This is the axle of a small caster wheel on a robot mower; two per machine, 60,000 a year. The wheel hangs beside a single plastic arm, so the axle is held at one end only.

Count from the arm's outer face. The arm is 16.6 mm thick there, with a round outer face 15 mm across. Its hole measures 7.96 mm only between 6.9 and 12.3 mm; from there it widens to 8.1 mm at the outer face and 8.05 mm at the inner one, each with a small chamfer. Directly behind it the first of two 608 ball bearings begins (8 mm bore); the second one's far face is at 46.6 mm. A wheel cap closes the space 4.1 mm beyond that face. Outward of the arm there is room.

The wheel's load acts midway between the bearings: 60 N steady, 180 N over a bump. The axle must not turn in the arm, and the wheel has to come off for service. It sits in wet grass all summer.

An axle held at one end needs a stop at each end and a grip in the arm. I head it from 8 mm stainless 304 wire: the head comes from the blow, and the groove and a knurl are rolled, so hardly any metal is cut.

The head is 13 mm across and 2.5 mm high, and lies on the arm's outer face. A straight knurl from 7 to 12 mm under the head, where the hole is tight, bites into the plastic and keeps the pin from turning. A plain shank would have only the hole's 0.04 mm of squeeze to hold it, and plastic creeps out of that. The knurl's 50 ridges measure 8.2 mm across their crests, so they sink 0.12 mm into the wall of the hole, and 7.8 mm across their roots, which leaves room for nearly half of the plastic they push aside; the rest stretches the hole about as much as a plain 8 mm shank would. The groove, 7 mm in diameter and 1 mm wide, starts at 46.7 mm. It takes a standard DIN 6799 clip, 0.9 mm thick, which leaves the bearings up to 0.2 mm of play and comes off sideways for service. The pin ends at 50 mm, 0.7 mm short of the cap.

Bending is worst at the inner end of the knurl, 19.6 mm from the load, where only the 7.8 mm across the roots counts: 180 × 19.6 / 46.6 = 76 MPa, little more than a third of the stress at which soft 304 yields. The weaker groove lies outside the loaded length.

CAD program (FreeCAD, mm):

```python
"""Caster pin."""

import math
import FreeCAD as App
import Part
from FreeCAD import Vector

PIN_D, PIN_L, PIN_GRIP, PIN_GROOVE, PIN_HEAD = 8, 50, 46.7, (7, 1), (13, 2.5)
KNURL_FROM, KNURL_TO, KNURL_D, KNURL_ROOT_D, RIDGES = 7, 12, 8.2, 7.8, 50  # distances under the head; diameters across crests and roots


def clip_pin(grip, length):
    """The half section of a headed pin, grooved for a DIN 6799 clip of size 7."""
    r, (head, high), (neck, wide) = PIN_D / 2, PIN_HEAD, PIN_GROOVE
    rounding = 0.8
    start = Vector(head / 2 - rounding, 0, -high)
    end = Vector(head / 2, 0, rounding - high)
    leg = rounding * (1 - math.sqrt(0.5))
    arc = Part.Arc(start, Vector(head / 2 - leg, 0, leg - high), end).toShape()
    corners = [(head / 2, 0), (r, 0), (r, grip), (neck / 2, grip), (neck / 2, grip + wide), (r, grip + wide), (r, length - 0.6),
        (r - 0.6, length), (0, length), (0, -high)]
    lines = Part.makePolygon([end] + [Vector(x, 0, z) for x, z in corners] + [start])
    return Part.Face(Part.Wire([arc] + lines.Edges))


def knurl():
    """The knurled length of the shank, with straight ridges all round."""
    radii = KNURL_D / 2, KNURL_ROOT_D / 2
    corners = [Vector(radii[k % 2] * math.cos(math.pi * k / RIDGES), radii[k % 2] * math.sin(math.pi * k / RIDGES), KNURL_FROM) for k in range(2 * RIDGES)]
    return Part.Face(Part.makePolygon(corners + corners[:1])).extrude(Vector(0, 0, KNURL_TO - KNURL_FROM))


pin = clip_pin(PIN_GRIP, PIN_L).revolve(Vector(0, 0, 0), Vector(0, 0, 1), 360)
# the knurl takes the place of the plain shank round a core
core = KNURL_ROOT_D / 2 - 1
base, height = Vector(0, 0, KNURL_FROM), KNURL_TO - KNURL_FROM
ring = Part.makeCylinder(PIN_D, height, base).cut(Part.makeCylinder(core, height, base))
pin = pin.cut(ring).fuse(knurl()).removeSplitter()

result = pin
Part.show(result)
```
